At each arm's end on a cargo drone, one piece holds two motors, one facing up and one down; 480 are needed a year, for outdoor use. Datum: the rotor axis crossing the arm's axis, x outward, z up. The 60 mm carbon arm tube, with a tapped liner inside, ends at x = -5; its M5 holes at x = -53 and -17, on the -y side, fix the pod's angle. The motors sit at z = ±55, each on four M6 screws on a 70 mm circle with a 50 mm spigot 2 mm long. Three 5.5 mm leads enter each at x = 52, y = -7, 0 and 7. Controller cases close the sides at y = ±42 (M4 at x = -32 and 34, z = ±47), and caps the ends at x = -82 and 62 (M4 at y = ±34, z = ±47.5). Capacitors and plugs fill x = 0.4 to 54, z = ±37.3. Together the motors lift with 935 N.

Two motor plates, a web and a ring round the tube all run along the arm, so one extruded 6061-T6 section gives them at once; milling only opens what must be open. The plates are 9 mm thick, which is the length of the M6 threads, and thicken to 15 mm along their edges, where the M4 threads for cases and caps go in.

The tube enters 77 mm and stops on a shoulder, which sets the rotors' distance. The ring is slit by 3 mm on one side, and two M5 pinch screws take up the play without crushing the lined tube. Friction alone shouldn't fix the thrust line, so two more screws pass through a flat on the ring's other side into the liner. Beyond x = 0 the web and ring are milled away over 79 mm of height, for the capacitors and plugs. A 9 mm wide slot in each plate lets the motor's leads rise.

CAD program (CadQuery, mm):

```python
"""Pod core."""

from math import cos, radians, sin, sqrt
import cadquery as cq

BOTH = (-1, 1)
PITCH = {3: 0.5, 4: 0.7, 5: 0.8, 6: 1, 8: 1.25, 10: 1.5, 12: 1.75}
LEAD_IN = 0.5
CLEAR = {3: 3.4, 4: 4.5, 5: 5.5, 6: 6.6, 8: 9, 12: 13}
TENON_RADIUS = 9.5
POD_BORE = 60.1
LINER_L = 66
POD_X, CORE_W, CORE_H, CORE_PLATE, CORE_WEB = (-82, 62), 84, 110, 9, 7
CORE_RING, RING_END, TUBE_END, CORE_SHOULDER = 68, 0, -5, 56  # the tube ends on a shoulder
CLOCK_BORE, CLOCK_PAD, CLOCK_AT = 5.2, 12, (18, 54)  # two screws through ring and tube into the liner fix the thrust line
CORE_RIB, LUG_H, SLIT = (28, 40), 12, 3
PINCH_SCREWS, KEY_WAY = [(-64, 36), (-48, 36)], 9.5
CAP_SCREWS = [(y, z) for y in (-34, 34) for z in (-47.5, 47.5)]
CASE_SCREWS = [(x, z) for x in (-32, 34) for z in (-47, 47)]
LEAD_X = 52
LEAD_PITCH = 7
LEAD_SLOT = 9
PILOT_D = 50
PILOT_L = 2
MOUNT_CIRCLE = 70


def facing(point, normal):
    """A plane whose z axis is the normal of the face there."""
    return cq.Plane(origin=point, normal=normal)


def tapped(body, places, d, depth):
    """Blind threads at the places, drilled on past the tap."""
    body = drilled(body, places, d, depth)
    return drilled(body, places, core_drill(d), depth + 3 * PITCH[d])


def drilled(body, places, d, depth):
    for place in places:
        body = body.cut(cq.Workplane(place).circle(d / 2).extrude(-depth))
    return body


def seat(body, places, d, depth, edge=LEAD_IN):
    """A bore with a lead-in."""
    body = drilled(body, places, d, depth)
    for place in places:
        cone = cq.Solid.makeCone(d / 2 + edge, d / 2, edge, place.origin, place.zDir * -1)
        body = body.cut(cq.Workplane(obj=cone))
    return body


def core_drill(d):
    return round(d - PITCH[d] + 0.01, 1)


def polar(r, angle, centre=(0, 0)):
    return centre[0] + r * cos(radians(angle)), centre[1] + r * sin(radians(angle))


CLOCK_HOLES = [facing((TUBE_END - LINER_L + x, -CORE_RING / 2, 0), (0, -1, 0)) for x in CLOCK_AT]
MOUNT_SCREWS = [polar(MOUNT_CIRCLE / 2, 45 + 90 * k) for k in range(4)]
CORE_MOUNT_HOLES = [facing((x, y, s * CORE_H / 2), (0, 0, s)) for s in BOTH for x, y in MOUNT_SCREWS]
CORE_CAP_HOLES = [facing((x, y, z), (s, 0, 0)) for x, s in zip(POD_X, BOTH) for y, z in CAP_SCREWS]
CORE_CASE_HOLES = [facing((x, s * CORE_W / 2, z), (0, s, 0)) for s in BOTH for x, z in CASE_SCREWS]


def bar(width, height, y=0):
    """A rectangular bar along the whole core, centred on y."""
    return (
        cq.Workplane("YZ", origin=(POD_X[0], 0, 0))
        .center(y, 0)
        .rect(width, height)
        .extrude(POD_X[1] - POD_X[0])
    )


def core_extrusion():
    """The extruded section: two motor plates, a web, and the tube's ring with a lug for the clamp."""
    inside = CORE_H / 2 - CORE_PLATE
    r, pad = CORE_RING / 2, CLOCK_PAD / 2
    pad_y = -sqrt(r**2 - pad**2)
    ring = (
        cq.Workplane("YZ", origin=(POD_X[0], 0, 0))
        .moveTo(pad_y, pad)
        .threePointArc((r, 0), (pad_y, -pad))
        .lineTo(-r, -pad)
        .lineTo(-r, pad)
        .close()
        .extrude(POD_X[1] - POD_X[0])
    )
    return (
        bar(CORE_W, CORE_H)
        .cut(bar(2 * CORE_RIB[0], 2 * inside))
        .cut(bar(CORE_W, 2 * CORE_RIB[1]))
        .union(bar(CORE_WEB, CORE_H))
        .union(ring)
        .union(bar(CORE_W / 2, 2 * LUG_H, CORE_W / 4))
        .edges("|X")
        .filter(lambda e: pad + 1 < abs(e.Center().z) < CORE_H / 2 and abs(e.Center().y) < r)
        .fillet(2)
        .cut(bar(CORE_W, SLIT, CORE_W / 2))
    )


CORE_PILOTS = [facing((0, 0, s * CORE_H / 2), (0, 0, s)) for s in BOTH]
CORE_PILOT_D, CORE_MOUTH = PILOT_D + 0.04, facing((POD_X[0], 0, 0), (-1, 0, 0))
PINCH_HOLES = [facing((x, y, CORE_H / 2), (0, 0, 1)) for x, y in PINCH_SCREWS]

core = core_extrusion()
core = seat(core, [CORE_MOUTH], POD_BORE, TUBE_END - POD_X[0])
core = drilled(core, [CORE_MOUTH], CORE_SHOULDER, RING_END + TENON_RADIUS - POD_X[0])
core = drilled(core, CLOCK_HOLES, CLOCK_BORE, 10)

# room for the leads and capacitors beyond the tube's end
room = (
    cq.Workplane("XZ")
    .center(RING_END + 50, 0)
    .rect(100, 2 * CORE_RIB[1] - 1)
    .extrude(CORE_W, both=True)
    .edges("|Y")
    .fillet(TENON_RADIUS)
)
core = core.cut(room)
core = seat(core, CORE_PILOTS, CORE_PILOT_D, PILOT_L + 1)

lead_slot = (
    cq.Workplane("XY")
    .center(LEAD_X, 0)
    .slot2D(2 * LEAD_PITCH + LEAD_SLOT, LEAD_SLOT, 90)
    .extrude(CORE_H, both=True)
)
core = core.cut(lead_slot)

core = drilled(core, PINCH_HOLES, KEY_WAY, CORE_H / 2 - LUG_H)  # lets the key reach the clamp
core = drilled(core, PINCH_HOLES, CLEAR[5], CORE_H / 2)
core = drilled(core, PINCH_HOLES, 5, CORE_H / 2 + LUG_H + 8)
core = drilled(core, CORE_MOUNT_HOLES, 6, CORE_H / 2 - CORE_RIB[1])
core = tapped(core, CORE_CAP_HOLES + CORE_CASE_HOLES, 4, 8.5)

result = core
```
